An action camera on a rover rides on four rubber damper balls. This is their base on the hatch lid.
- Balls stand at x = ±19.5, y = 20.5 and x = ±26.5, y = 43 (mm from the front axle's middle, y back). Each is 14.5 across. Its neck, 8 across and 2 long, leads to a flange 10.5 across and 1.5 thick that must pull through and hold.
- The lid is flat. Two 3 mm thread-forming screws come up through it at x = ±6, y = 29 and reach 6 above its top.
- Finger knobs stand 3.5 above the lid, outward from x = ±28.75, between y = 17 and 23. To open the lid they are pushed up to 2.6 back, and lean inward as they go, by 1.4 at the rear corner.
- Carried load: about 165 g, with knocks.
- Yearly need: ten.

A plate 6 mm thick gives the two screws their full 6 mm of thread in PETG, in 2.4 mm pilot holes.

At each ball an 8 mm hole fits the neck. From below, a well 12 mm across leaves a web of 2 mm, the neck's length, so the flange snaps behind it. The well is 4 mm deep and the flange 1.5 mm thick, which leaves 2.5 mm above the lid, and the plate sits flat.

The outline follows the balls with lobes of 8 mm radius. In front it is 55 mm wide and passes inside the finger knobs, 1.25 mm clear at rest and about 0.3 mm when they are pushed back. Behind it widens to 69 mm, and between the lobes it narrows to 47 mm.

It is printed upside down, with the wells up, so neither wells nor webs need support.

The part in FreeCAD (millimetres):

```python
"""Lower plate."""

import math

import FreeCAD as App
import Part
from FreeCAD import Vector

PILOT_3 = 2.4
HULL_R = 24
LID_PROUD = 0.6
LID_TOP = HULL_R + LID_PROUD
PLATE_T, LOBE_R, FRONT_BALL, REAR_BALL = 6, 8, (19.5, 20.5), (26.5, 43)
BALLS = [(s * x, y) for x, y in (FRONT_BALL, REAR_BALL) for s in (1, -1)]
BALL_WELL = 12
NECK_D = 8
NECK_L = 2
PLATE_SCREW_X, PLATE_SCREW_Y = 6, 29


def both(size):
    return -size, size


def rod(d, start, end):
    way = Vector(*end) - Vector(*start)
    return Part.makeCylinder(d / 2, way.Length, Vector(*start), way)


def damper_plate(z):
    (front_x, front_y), (rear_x, rear_y) = FRONT_BALL, REAR_BALL
    waist = front_x + LOBE_R / 2
    r = 2.5

    # Waist fillets: centres and the angle at which the front one meets its lobe
    fillet_x = waist + r
    angle = math.acos((fillet_x - front_x) / (LOBE_R + r))
    low_y = front_y + (LOBE_R + r) * math.sin(angle)
    high_y = rear_y - LOBE_R - r

    def side(s):
        """Edges of one side, from front to rear."""
        def point(x, y):
            return Vector(s * x, y, z)

        front_end = point(front_x, front_y - LOBE_R)
        lobe_end = point(front_x + LOBE_R * math.cos(angle), front_y + LOBE_R * math.sin(angle))
        waist_low = point(waist, low_y)
        waist_high = point(waist, high_y)
        rear_low = point(fillet_x, rear_y - LOBE_R)
        rear_start = point(rear_x, rear_y - LOBE_R)
        rear_end = point(rear_x, rear_y + LOBE_R)
        low_mid = point(fillet_x - r * math.cos(angle / 2), low_y - r * math.sin(angle / 2))
        high_mid = point(fillet_x - r * math.sqrt(0.5), high_y + r * math.sqrt(0.5))

        return [
            Part.Arc(front_end, point(front_x + LOBE_R, front_y), lobe_end).toShape(),
            Part.Arc(lobe_end, low_mid, waist_low).toShape(),
            Part.LineSegment(waist_low, waist_high).toShape(),
            Part.Arc(waist_high, high_mid, rear_low).toShape(),
            Part.LineSegment(rear_low, rear_start).toShape(),
            Part.Arc(rear_start, point(rear_x + LOBE_R, rear_y), rear_end).toShape(),
        ]

    front_y_min, rear_y_max = front_y - LOBE_R, rear_y + LOBE_R
    front = Part.LineSegment(Vector(-front_x, front_y_min, z), Vector(front_x, front_y_min, z)).toShape()
    rear = Part.LineSegment(Vector(rear_x, rear_y_max, z), Vector(-rear_x, rear_y_max, z)).toShape()
    return Part.Face(Part.Wire(side(1) + [rear] + side(-1)[::-1] + [front]))


plate = damper_plate(LID_TOP).extrude(Vector(0, 0, PLATE_T))
for x, y in BALLS:
    plate = plate.cut(rod(NECK_D, (x, y, LID_TOP), (x, y, LID_TOP + PLATE_T)))
    plate = plate.cut(rod(BALL_WELL, (x, y, LID_TOP), (x, y, LID_TOP + PLATE_T - NECK_L)))
for x in both(PLATE_SCREW_X):
    plate = plate.cut(rod(PILOT_3, (x, PLATE_SCREW_Y, LID_TOP), (x, PLATE_SCREW_Y, LID_TOP + PLATE_T)))

result = plate
Part.show(result)
```
